This piece is the left half of a small indoor tracked robot's floor; 50 are needed a year, and owners must be able to drill it by hand. Measure x left from the robot's centre line and y rearward from the drive axle: cross boards cover the top from y = -112 to -64 and from 8 to 30, a battery holder closes the rear at y = 30.3, and leads need the middle free out to x = 2.5. A 1.6 mm circuit board stands on edge from y = -40 to 6 with its inner face at x = 10, backed by a 4 × 5 mm upright, its corners rounded to 1.3 mm, centred at (8, -13). Underneath, a 6 mm axle lies against the strip at y = -82.2, is dragged rearward with up to 42 N when a track jams, and carries a sleeve that needs a shoulder at x = 31; a gearbox with its inner face at x = 15.4 and front face at y = -24.5 is pulled forward.

The strip must place an axle and a gearbox accurately, yet stay easy to alter. I rout it from beech, 142 × 28.5 × 4 mm, so its outer edge is the sleeve's shoulder.

Four 2.05 mm holes take 2 mm steel dowels. One stands behind the axle at (27.5, -78.2) and one before the gearbox at (16.2, -25.5), each against the pull. Two more, 23 mm apart, square the gearbox by its inner face. The axle's 42 N acts 3 mm below the wood. Over a 4 mm deep hole that gives 42/8 + 6 × 210/32 = 45 MPa at its mouth, close to what beech bears along the grain, but only when a track jams.

The circuit board stands in a groove 1.9 mm wide and 2 mm deep, which leaves half the thickness. The upright passes through a 4.3 × 5.3 mm housing with 1.3 mm corners, the cutter's radius.

The model, in CadQuery:

```python
"""Left strip. The origin is the middle of its underside, at x = 16.75, y = -41 as measured on the robot; z points up."""

import math
import cadquery as cq

PITCH, LINKS, TEETH = 13.7, 20, 8
RUN = (LINKS - TEETH) // 2
TAKE_UP = 0.5  # the axles stand so much further apart than six pitches, which takes up the pins' play in both runs
AXLE_Y = (RUN * PITCH + TAKE_UP) / 2
AXLE_D = 6
DECK_W, DECK_FRONT, DECK_REAR, DECK_GAP = 62, -112, 30, 5
STRIP_T = 4
MOTOR_TAPE_T = 1
STRIP_W, STRIP_L = (DECK_W - DECK_GAP) / 2, DECK_REAR - DECK_FRONT
ROUTED_R, GLUE_PLAY = 1.3, 0.3
BOX_H = 21.5
BOX_T = 18.6
BOX_FRONT = -24.5
BOX_OUT = 34
MOTOR_GLUE_Y = -9
DECK_Z = BOX_H / 2 + MOTOR_TAPE_T
STRIP_TOP = DECK_Z + STRIP_T
TILT = math.degrees(math.asin((DECK_Z - AXLE_D / 2) / (2 * AXLE_Y)))  # the deck lies on the gearboxes behind and on the axle in front
AXLE_ON_DECK = (-2 * AXLE_Y * math.cos(math.radians(TILT)), DECK_Z - AXLE_D / 2)
DOWEL_D = 2
DOWEL_HOLE = 2.05
AXLE_DOWEL_X = 27.5
BOX_DOWEL_X = 16.2
BOX_DOWEL_SPAN = 23
DOWELS = [(AXLE_DOWEL_X, AXLE_ON_DECK[0] + (AXLE_D + DOWEL_D) / 2), (BOX_DOWEL_X, BOX_FRONT - DOWEL_D / 2),
          *[(BOX_OUT - BOX_T - DOWEL_D / 2, MOTOR_GLUE_Y + k * BOX_DOWEL_SPAN / 2) for k in (-1, 1)]]
GROOVE_DEPTH = 2  # the circuit boards stand in grooves
PILLAR, PILLAR_AT = (4, 5, 50), (8, -13)
PCB_T = 1.6
CONTROLLER, CONTROLLER_AT = (46, 60), (10, -40, STRIP_TOP - GROOVE_DEPTH)


def housing(block):
    return (
        cq.Workplane("XY")
        .box(block[0] + GLUE_PLAY, block[1] + GLUE_PLAY, STRIP_T, centered=(True, True, False))
        .edges("|Z")
        .fillet(ROUTED_R)
    )


x, y = (DECK_GAP + STRIP_W) / 2, (DECK_FRONT + DECK_REAR) / 2
result = (
    cq.Workplane("XY")
    .box(STRIP_W, STRIP_L, STRIP_T, centered=(True, True, False))
    .cut(housing(PILLAR).translate((PILLAR_AT[0] - x, PILLAR_AT[1] - y, 0)))
    .copyWorkplane(cq.Workplane("XY", origin=(-x, -y, STRIP_T)))
    .pushPoints([(CONTROLLER_AT[0] + PCB_T / 2, CONTROLLER_AT[1] + CONTROLLER[0] / 2)])
    .slot2D(CONTROLLER[0] + PCB_T + GLUE_PLAY, PCB_T + GLUE_PLAY, 90)
    .cutBlind(-GROOVE_DEPTH)
    .pushPoints(DOWELS)
    .hole(DOWEL_HOLE)
)
```
